Fuel and oil tanks on our carrier need a drain at their lowest point, two per machine and 40 a year. The tank is welded from 2 mm mild steel and has a 24 mm hole in its flat bottom.

Measure from the underside of that bottom. The tank stands on a 3 mm floor with a 40 mm hole round the drain, and whoever drains it works from below that floor. The plug is a bought M16 × 1.5 with 12 mm of thread, sealed by a copper ring of 16 × 20 × 1.5 mm. It must not stand up into the tank.

The tank should empty completely, water at the bottom included. The joint must stay tight after many openings.

2 mm sheet can't hold a thread, so the drain gets a boss turned from S235 bar, the same kind of steel as the tank, and welded to it.

The body is 30 mm across and 12 mm high. It passes the 40 mm hole with 5 mm all round, and its sealing face lies 9 mm below the floor, where ring and plug can be reached. That face is wider than the 20 mm copper ring.

A 23.6 mm spigot, 2 mm high, centres the boss in the 24 mm hole. It ends level with the inside of the tank bottom, so no rim holds back water.

The thread runs right through, 14 mm. With its ring under the head the plug enters by 10.5 mm, so it is fully engaged and stays below the tank's inner face.

Turning suits it: one chucking gives the face, the spigot and the thread square to each other.

The model, in CadQuery:

```python
"""Drain boss."""

import cadquery as cq

TANK_T = 2
DRAIN_H, DRAIN_SEAT = 12, 24

boss = (
    cq.Workplane("XY")
    .workplane(offset=-DRAIN_H)
    .circle(30 / 2)
    .extrude(DRAIN_H)
    .faces("<Z")
    .edges()
    .chamfer(1)
    .union(cq.Workplane("XY").circle((DRAIN_SEAT - 0.4) / 2).extrude(TANK_T))
    .cut(cq.Workplane("XY").workplane(offset=-DRAIN_H).circle(16 / 2).extrude(DRAIN_H + TANK_T))  # M16 x 1.5
)

result = boss
```
